Here is the side wall of the deepest drawer in a small chest. Each drawer has a left and a right one: 400 a year in all.

The drawer has no runners; it slides on this wall's lower edge, over waxed cedar, in an opening 138.5 high. Front and back lie 281 apart, from the rear of the front's lip to the back's outer face, and the wall fills that length. Each has a tongue 4.5 thick that reaches 3.8 into the wall, 4.5 to 9 from the wall's end. The front's tongue runs to the top, the back's to 2 below it. The bottom is 4 thick, with its underside 4 above the lower edge, and also reaches in 3.8.

With the loaded drawer 180 out, the lower edge takes 20 N at one spot and the rear upper corner 5.5 N. A yank puts 25 N on the front joint. The wood is lacquered, about 0.1 a face, and may swell 1.3 % across its grain.

The wall has to slide easily and hold three joints, yet stay thin. I use cedar strip 8 mm thick, sawn to length and then grooved. The grooves are 4 deep, which leaves 4 mm of wood outside them, and the lower edge keeps its full 8 mm as a running face.

The grain runs lengthwise, so the length holds and only the height moves. At 136 high the wall swells 1.8 mm. With the lacquer, that leaves about 0.5 mm of the opening's 2.5.

The groove for each tongue leaves a stub 4.4 mm long at the wall's end. Over the 128 mm of height above the bottom's groove, a 25 N yank shears it at only 0.04 N/mm², even without glue. Both ends are alike, so one part serves left and right. The upper edges are eased by 1 mm.

The model, in CadQuery:

```python
"""Fourth drawer side."""

import cadquery as cq

DEPTH = 305
EASE = 1
FIT = 0.2  # room for glue
PLINTH_OUT = 2.5
CASE_D = DEPTH - 2 * PLINTH_OUT
BACK_T = 6
INSIDE_D = CASE_D - BACK_T
DRAWER_H = [58, 78, 98, 136]
FRONT_T, LIP = 18, 9
REAR_GAP = 4  # the case may shrink in depth without meeting the drawers
FLOOR_Z = 4  # the bottom is raised in grooves in the sides, so that the drawer runs on their edges alone
WALL, FLOOR_T, REAR_T = 8, 4, FRONT_T - LIP
TONGUE, HOUSING = 4.5, 4  # front and back lock into grooves in the sides
DRAWER_L = INSIDE_D - REAR_GAP
BOX_L = DRAWER_L - LIP
TONGUE_X = BOX_L / 2 - REAR_T + TONGUE / 2


def wall_section(height, thickness):
    """A drawer's side or back, with both top edges eased."""
    return [(0, -thickness), (height - EASE, -thickness), (height, EASE - thickness), (height, -EASE), (height - EASE, 0), (0, 0)]


def make_drawer_side(height):
    """Inner face up on z = 0. Its ends are alike, so it serves left and right."""
    side = cq.Workplane("YZ").polyline(wall_section(height, WALL)).close().extrude(BOX_L / 2, both=True)
    # grooves for the bottom and the tongues
    floor_groove = (
        cq.Workplane("XY", origin=(0, FLOOR_Z + (FLOOR_T + FIT) / 2, 0))
        .rect(BOX_L, FLOOR_T + FIT)
        .extrude(-HOUSING)
    )
    tongue_grooves = (
        cq.Workplane("XY", origin=(0, FLOOR_Z + height / 2, 0))
        .rarray(2 * TONGUE_X, 1, 2, 1)
        .rect(TONGUE + FIT, height)
        .extrude(-HOUSING)
    )
    return side.cut(floor_groove).cut(tongue_grooves)


result = make_drawer_side(DRAWER_H[3])
```
